The forearm of a palletizing robot must never rise past a certain angle, or its levelling linkage folds flat. As a last resort a steel pin on the forearm runs into a buffer on a cast lug.

- The pin is 34 mm across and moves on a radius of 220 mm.
- Contact must come 60 mm in front of the lug's face.
- The lug is 31 mm thick, with a 6.6 mm hole on the buffer's axis, countersunk at the back.
- It must bear the drive's peak of 6125 N m, and 7100 N m from a slipping brake, without lasting harm.
- In a run-away it must take about 1.4 kJ within 40 mm, at a force as even as possible and below 60 kN.
- Nothing may stand in the pin's way as it is crushed.
- Room: 30 mm across. It must come out with the robot assembled.
- 300 a year.

An even force over a long stroke calls for a tube that folds, not a block that hardens as it squashes. The brake's 7100 / 0.22 = 32 kN sets the wall. A cup 25 mm across with 2.5 mm walls has 177 mm² of mild steel and yields at 42 kN; its chamfered rim still bears 32. I expect it to fold at about 52 kN over 34 mm of its 52 mm of free wall, which is some 1.8 kJ. A drop test has to confirm that.

The closed end faces the pin. It is 8 mm thick and threaded M6, and a long countersunk screw from behind the lug draws the open end against the casting. As the cup folds, the screw slides back through its hole, so it neither holds the cup up nor meets the pin. Taking out that one screw frees the cup. It is turned from S235 bar and blackened.

CAD program (CadQuery, mm):

```python
"""Rise buffer."""

import cadquery as cq

# RISE_CUP
d = 25
wall = 2.5
l = 60
floor = 8
edge = 1
screw = 6

bore = d - 2 * wall

# z = 0 is the outside of its floor, the nose that meets the pin; the open end, at z = l, stands on the lug's face.
profile = [
    (screw, 0),
    (d - 2 * edge, 0),
    (d, edge),
    (d, l - 0.5),
    (d - 1, l),
    (bore, l),
    (bore, floor),
    (screw, floor),
]

piece = (
    cq.Workplane("XZ")
    .polyline([(diameter / 2, z) for diameter, z in profile])
    .close()
    .revolve(360, (0, 0, 0), (0, 1, 0))
)

result = piece
```
